In the drive of a prosthetic hand, a gear on the second shaft also releases a roller lock beside it. It must turn 7.7 degrees on its shaft before the shaft follows.

- Mating pinion: module 0.4, 12 teeth, 20 degrees, profile shift +0.35, face 3.8 mm wide, at 15.6 mm centre distance.
- Ratio 5.5:1.
- Shaft seat: 4.97 mm diameter, 3.2 mm long between the lock's cam and a shoulder.
- Lock: three hardened pins of 3.02 mm, 120 degrees apart on a 6.8 mm radius, held in this part and reaching 5 mm out of it toward the lock.
- Torque: up to 0.85 N m in either direction, all of it through the pins.
- Housing bore: 27.9 mm.
- Greased. 400 a year.

The ratio asks for 66 teeth, and 78 teeth in all at module 0.4 give the 15.6 mm. The pinion is shifted outward by 0.35, so this wheel is shifted inward by as much. Its tips then measure 26.9 mm and clear the housing by 0.5 mm.

The tooth load is small, 0.85 N m / 13.2 mm = 64 N, but it falls on fine teeth and a small pinion. So I hob the wheel from 16MnCr5 and case-harden it. The width is 3 mm, which leaves 0.2 mm of end play on the seat.

The bore is ground to 5 mm and runs free on the shaft, since the wheel has to move before the shaft does. Three holes of 3 mm take the pins with a 0.02 mm press. Each pin carries 0.85 / (3 x 6.8 mm) = 42 N. Bore and pin holes are ground after hardening, so that all three pins push together.

CAD program (CadQuery, mm):

```python
"""Second wheel."""

import math
import cadquery as cq

SECOND = (0.4, 12, 66)
SHIFT, BACKLASH = 0.35, 0.05  # pinions are shifted out, wheels in
DOWEL_D = 3
SECOND_WHEEL_Y = (2, 5)
SECOND_SEAT_D = 5
LOCK_PIN_R = 6.8
LEAD_IN = 0.3


def polar(r, angle):
    return r * math.cos(math.radians(angle)), r * math.sin(math.radians(angle))


def spur(module, teeth, shift):
    """The outline of an involute gear of 20 degrees, a tooth on +X."""
    pressure = math.radians(20)
    base, tip = module * teeth / 2 * math.cos(pressure), module * (teeth / 2 + 1 + shift)
    root = tip - 2.25 * module
    middle = (root + tip) / 2

    def half(r):
        roll = math.acos(base / r)
        return math.degrees((math.pi / 2 + 2 * shift * math.tan(pressure) - BACKLASH / module) / teeth + math.tan(pressure) - pressure - math.tan(roll) + roll)

    outline = cq.Workplane("XY").moveTo(*polar(root, -half(root)))
    for a in (360 * k / teeth for k in range(teeth)):
        outline = (
            outline
            .threePointArc(polar(middle, a - half(middle)), polar(tip, a - half(tip)))
            .threePointArc(polar(tip, a), polar(tip, a + half(tip)))
            .threePointArc(polar(middle, a + half(middle)), polar(root, a + half(root)))
            .threePointArc(polar(root, a + 180 / teeth), polar(root, a + 360 / teeth - half(root)))
        )
    return outline.close()


LOCK_PINS = [polar(LOCK_PIN_R, 60 + 120 * k) for k in range(3)]
span = SECOND_WHEEL_Y

wheel = (
    spur(SECOND[0], SECOND[2], -SHIFT)
    .moveTo(0, 0)
    .circle(SECOND_SEAT_D / 2)
    .pushPoints(LOCK_PINS)
    .circle(DOWEL_D / 2)
    .extrude(span[1] - span[0])
)

# a lead-in on both faces of every hole
wheel = (
    wheel.faces("|Z")
    .edges(cq.selectors.BoxSelector((-8, -8, -1), (8, 8, 4)))
    .chamfer(LEAD_IN)
)

result = wheel
```
